Close the gap between engine guard and right side wall, over the fuel tank. Cooling air enters low, at the end; nothing may fall on the tank.

Datum: machine's middle, end face, top of the end tube. Coordinates are x outward, y inward, z up, in mm.

- Wall: inner face x = 495. Holes (y, z): (60, 33), (286, 137), (426, 128). Its edge runs through (33, 76), (98, 131), (438, 189); finish just under it.
- Guard: upright sheet, 1.52 thick, outer face through (x, y) = (150, 1), (273, 218), (243, 493). Holes (241, 162, 172) and (254, 397, 201).
- End panel's flange: z = 1.5, threads below at x = 240 and 360, y = 19.
- Hood: begins at y = 443, z = 188.
- Tank and hoses: up to z = 145 beyond y = 275.

Hands lean on it. Screws are M6 and come from outside only. 200 a year.

One sheet can follow the wall's edge, so I fold the cover from 1.52 mm DC01, laser-cut, with no welds. From the end it rises 71 mm upright, leans back over 83 mm, then runs 342 mm at about 10 degrees to 5 mm short of the hood, and ends in a lap over it. The folds stiffen it against a leaning hand.

A 33 mm toe lies on the end panel's flange and takes the two lower screws. Two tabs turn along the wall and two turn up inside the guard. They carry clinch nuts, since no one can reach behind to hold a nut.

Air comes in through 7.5 mm hexagons at 10.5 mm pitch, in the upright face only. The top has no holes over the tank, but the 5 mm slot at the hood lies right above it, and chaff and rain would fall through. So the sheet steps up 3 mm at its rear edge and laps 8 mm over the hood. A joggle tool presses both bends of the step in one stroke. The lap's edge is deburred, since hands lean there. It stands up to 4 mm above the wall's edge, because it has to pass over the hood.

The step and the cover's slope hold the lap 2 to 3 mm above the level hood, so a strip of soft closed-cell neoprene foam, 4 mm thick and 8 mm wide, is glued under the lap after painting and rests on the hood. It keeps water on the hood from running back into the slot. The lap stops 3 to 5 mm short of the guard, above the tank, so a 13 mm piece of the same strip is glued crosswise under that corner, with 5 mm of its width standing out to close the hole. Splashes from filling the tank would swell EPDM. The hood's front edge drops as it opens, and so comes away from the strip freely. The open hood stands 3 mm behind the lap, which therefore can't be longer.

The toe, the leaning face and the lap stop 3 mm short of the wall, so they pass it without rubbing. Orange paint finishes it.

CAD program (FreeCAD, mm):

```python
"""Right cover."""

import math
import FreeCAD as App
import Part
from FreeCAD import Vector

X, Y, Z = Vector(1, 0, 0), Vector(0, 1, 0), Vector(0, 0, 1)
SKIN = 1.52
PLATE = 4.76
TUBE = 38.1
CLEAR = {3: 3.2, 4: 4.5, 5: 5.5, 6: 6.6, 8: 9, 10: 11, 12: 13}  # ISO 273
CLINCH_HOLE = {4: 5.4, 6: 8.7}
WALL_X = 495
END_Y = 688
UPPER_Z = 387
TUBE_Y = END_Y - TUBE / 2
SILL_Z = UPPER_Z + TUBE / 2
SILL_SCREWS = (-360, -240, 240, 360)
HOOD_Z = 594
COVER_LINE = [(-649, SILL_Z + 2 * SKIN), (-649, 480), (-587, 535), (-250, HOOD_Z)]
WALL_SCREWS = [(-628, 439), (-402, 543), (-262, 534)]
GUARD_PLAN = [(150, -687), (273, -470), (243, -195)]
FINE = (10.5, 7.5)


def polar(r, degrees, about=(0, 0)):
    return about[0] + r * math.cos(math.radians(degrees)), about[1] + r * math.sin(math.radians(degrees))


def sides_of(loop):
    return list(zip(loop, loop[1:] + loop[:1]))


def normal_of(loop):
    return sum((a.cross(b) for a, b in sides_of(loop)), Vector()).normalize()


def placement_of(loop):
    """A panel's own frame: origin at its first corner, x level, z along its normal."""
    normal = normal_of(loop)
    row = X if abs(normal.x) < 0.01 else Z.cross(normal)
    return App.Placement(loop[0], App.Rotation(row, normal.cross(row), normal, "ZXY"))


def flat(points, placement):
    """Points as (x, y) in a panel's frame."""
    inverse = placement.inverse()
    return [tuple(inverse.multVec(p))[:2] for p in points]


def polygon(points):
    return Part.makePolygon([*points, points[0]])


def rounded(loop, corners):
    """A polygon's wire with some corners rounded. corners: (point, radius)."""
    stops = []
    for before, p, after in zip(loop[-1:] + loop[:-1], loop, loop[1:] + loop[:1]):
        r = next((r for corner, r in corners if (corner - p).Length < 1e-6), 0)
        start, end, arc = p, p, []
        if r:
            u, v = (before - p).normalize(), (after - p).normalize()
            half = u.getAngle(v) / 2
            start, end = p + u * (r / math.tan(half)), p + v * (r / math.tan(half))
            middle = p + (u + v).normalize() * (r / math.sin(half) - r)
            arc = [Part.Arc(start, middle, end).toShape()]
        stops.append((start, end, arc))
    return Part.Wire([e for a, b in sides_of(stops) for e in (Part.makeLine(a[1], b[0]), *b[2])])


def within(x, y, corners, margin=0):
    """Whether a point lies in a polygon, and that far from its sides."""
    inside = False
    for (ax, ay), (bx, by) in sides_of(corners):
        inside ^= (ay > y) != (by > y) and x < ax + (y - ay) * (bx - ax) / (by - ay)
        f = min(1, max(0, ((x - ax) * (bx - ax) + (y - ay) * (by - ay)) / ((bx - ax) ** 2 + (by - ay) ** 2)))
        if math.hypot(ax + f * (bx - ax) - x, ay + f * (by - ay) - y) < margin:
            return False
    return inside


def perforation(loop, field, size):
    """Hexagons in staggered level rows over a field of one panel, clear of the panel's edges and bends."""
    pitch, flats = size
    placement = placement_of(loop)
    edge, area = flat(loop, placement), flat(field, placement)
    (x0, y0), rise = area[0], pitch * math.sqrt(3) / 2
    reach = round(max(math.dist(p, area[0]) for p in area) / rise) + 1
    centres = [(x0 + pitch * (i + j % 2 / 2 + 0.25), y0 + rise * (j + 0.5)) for j in range(-reach, reach) for i in range(-reach, reach)]
    cells = [[polar(flats / math.sqrt(3), 30 + 60 * k, c) for k in range(6)] for c in centres if within(*c, area) and within(*c, edge, flats / 2 + 6.5)]
    return [polygon([placement.multVec(Vector(x, y, 0)) for x, y in cell]) for cell in cells]


def shared_edge(parent, child):
    for a, b in sides_of(parent):
        u = (b - a).normalize()
        for c, d in sides_of(child):
            if max((p - a).cross(u).Length for p in (c, d)) < 1e-3:
                low, high = sorted((p - a).dot(u) for p in (c, d))
                if min(high, (b - a).Length) - max(low, 0) > 5:
                    return a, u, (0, (b - a).Length), (low, high), (d - c).dot(u) > 0


def fold(t, out, panels, holes=(), vents=(), datum=(0, 0, 0)):
    """Sheet metal feature. panels: the corners of each flat on the side that faces out (a fourth number rounds the corner);
    a panel that shares an edge with an earlier one is bent from it. holes: (point, diameter).
    vents: (panel, field, perforation). The piece's origin is put at datum."""
    datum = Vector(datum)
    loops = [[Vector(*tuple(p)[:3]) - datum for p in panel] for panel in panels]
    if normal_of(loops[0]).dot(out) < 0:
        loops[0].reverse()
    faces, bends = [], []
    for k, loop in enumerate(loops):
        if k:
            j, (a, u, own, other, backward) = next((j, edge) for j in range(k) if (edge := shared_edge(loops[j], loop)))
            if backward:
                loop.reverse()
        corners = [(Vector(*p[:3]) - datum, p[3]) for p in map(tuple, panels[k]) if len(p) > 3]
        faces.append(Part.Face(rounded(loop, corners)))
        if k:
            n0, n1 = normal_of(loops[j]), normal_of(loop)
            angle = math.atan2(n0.cross(n1).dot(u), n0.dot(n1))
            r = t + t * (angle > 0)
            setback, tangents = r * math.tan(abs(angle) / 2), []
            for i, inward, (low, high) in ((j, n0.cross(u), own), (k, u.cross(n1), other)):
                strip = [a + u * s + inward * w for s, w in ((low - 4, -1), (high + 4, -1), (high + 4, setback), (low - 4, setback))]
                faces[i] = max(faces[i].cut(Part.Face(polygon(strip))).Faces, key=lambda f: f.Area)
                tangents.append((i, a + inward * setback))
            bends.append((tangents, u, n0, angle, r, max(own[0], other[0]), min(own[1], other[1])))
    solids = []
    for tangents, u, n0, angle, r, low, high in bends:
        for i, origin in tangents:
            ends = [(v.Point - origin).dot(u) for v in faces[i].Vertexes if (v.Point - origin).cross(u).Length < 1e-3]
            low, high = max(low, min(ends)), min(high, max(ends))
        a, b = (tangents[0][1] + u * s for s in (low, high))
        root = Part.Face(polygon([a, b, b - n0 * t, a - n0 * t]))
        solids.append(root.revolve(a - n0 * math.copysign(r, angle), u * math.copysign(1, angle), abs(math.degrees(angle))))
    for k, (loop, face) in enumerate(zip(loops, faces)):
        placement, normal = placement_of(loop), normal_of(loop)
        edge = flat(loop, placement)
        wires = [w for i, field, size in vents if i == k for w in perforation(loop, [Vector(p) - datum for p in field], size)]
        for point, d in holes:
            x, y, depth = placement.inverse().multVec(Vector(point) - datum)
            if abs(depth) < t + PLATE and within(x, y, edge):
                wires.append(Part.Wire(Part.makeCircle(d / 2, placement.multVec(Vector(x, y, 0)), normal)))
        sheet = Part.makeFace([face.OuterWire, *wires], "Part::FaceMakerBullseye")
        solids.append(sheet.extrude(normal * -t))
    return solids[0].fuse(solids[1:], 1e-4)


def flange(a, b, way):
    a, b, way = Vector(a), Vector(b), Vector(way)
    return [a, b, (*(b + way), 3), (*(a + way), 3)]


SILL = (0, -END_Y, SILL_Z)  # datum of the covers and the guard
A, B, C = (Vector(x, y, 0) for x, y in GUARD_PLAN)


def outward(p, q):
    return (q - p).cross(Z).normalize()


def on_wall(p, q, s, z, inset=0):
    """A point on the guard's wall from p to q."""
    return p + (q - p).normalize() * s + Z * z - outward(p, q) * inset


def mitre(p, q, r, z, first, second):
    """Where the walls p-q and q-r meet, each moved in by its own amount."""
    start, u, n = on_wall(p, q, 0, z, first), (q - p).normalize(), outward(q, r)
    return start + u * (((q - start).dot(n) - second) / u.dot(n))


def height_on(line, y):
    (y0, z0), (y1, z1) = next(leg for leg in zip(line, line[1:]) if leg[0][0] < leg[1][0] and y <= leg[1][0])
    return z0 + (z1 - z0) * (y - y0) / (y1 - y0)


def crossing(p, q, y, z, inset=0):
    start = on_wall(p, q, 0, z, inset)
    return start + (q - p) * ((y - start.y) / (q - p).y)


def on_cover(point):
    return Vector(point.x, point.y, height_on(COVER_LINE, point.y))


GUARD_SCREWS = [on_wall(A, B, 185, 578), on_wall(B, C, 180, 607)]


def engine_cover():
    """The right-hand shape; the left one is vented over the silencer."""
    outer = [Vector(WALL_X, y, z) for y, z in COVER_LINE]
    inner = [crossing(A, B, y, z, SKIN) for y, z in COVER_LINE[:3]] + [on_cover(mitre(A, B, C, 0, SKIN, SKIN)), crossing(B, C, *COVER_LINE[3], SKIN)]
    gap = X * 3  # the foot, the slope and the lap pass the wall without touching it
    toe = COVER_LINE[0][1]
    panels = [
        [inner[2], outer[2], outer[3], inner[4], inner[3]],
        [inner[1], outer[1] - gap, outer[2] - gap, inner[2]],
        [inner[0], outer[0], outer[1], inner[1]],
        [inner[0] + X * 6, outer[0] - gap, (WALL_X - 3, -682, toe, 10), (inner[0].x + 6, -682, toe, 10)],
        flange((WALL_X, COVER_LINE[0][0], 424), (WALL_X, COVER_LINE[0][0], 456), Y * 34),
        [on_cover(Vector(WALL_X, -430, 0)), on_cover(Vector(WALL_X, -252, 0)), (WALL_X, -248, 522, 5), (WALL_X, -290, 522), (WALL_X, -330, 532), (WALL_X, -426, 532, 5)],
    ]
    rear, lift = [inner[4] + X * 5, outer[3] - gap], Vector(0, 3, 3)
    lap = [p + lift for p in rear]  # steps up and runs on over the hood's front edge; a foam strip is glued under it
    panels += [[*rear, *lap[::-1]], flange(*lap, (outer[3] - outer[2]).normalize() * 10)]
    for p, q, s, h in ((A, B, 185, 46), (B, C, 180, 32)):
        panels.append(flange(*(on_cover(on_wall(p, q, s + e, 0, SKIN)) for e in (-16, 16)), Z * h))
    holes = [(p, CLINCH_HOLE[6]) for p in GUARD_SCREWS] + [((WALL_X, *p), CLINCH_HOLE[6]) for p in WALL_SCREWS] + [((x, -TUBE_Y, toe), CLEAR[6]) for x in SILL_SCREWS[2:]]
    vents = [(2, [(x, COVER_LINE[0][0], z) for x, z in ((192, 436), (391, 436), (413, 473), (214, 473))], FINE)]
    return fold(SKIN, Z, panels, holes, vents, datum=SILL)


result = engine_cover()
Part.show(result)
```
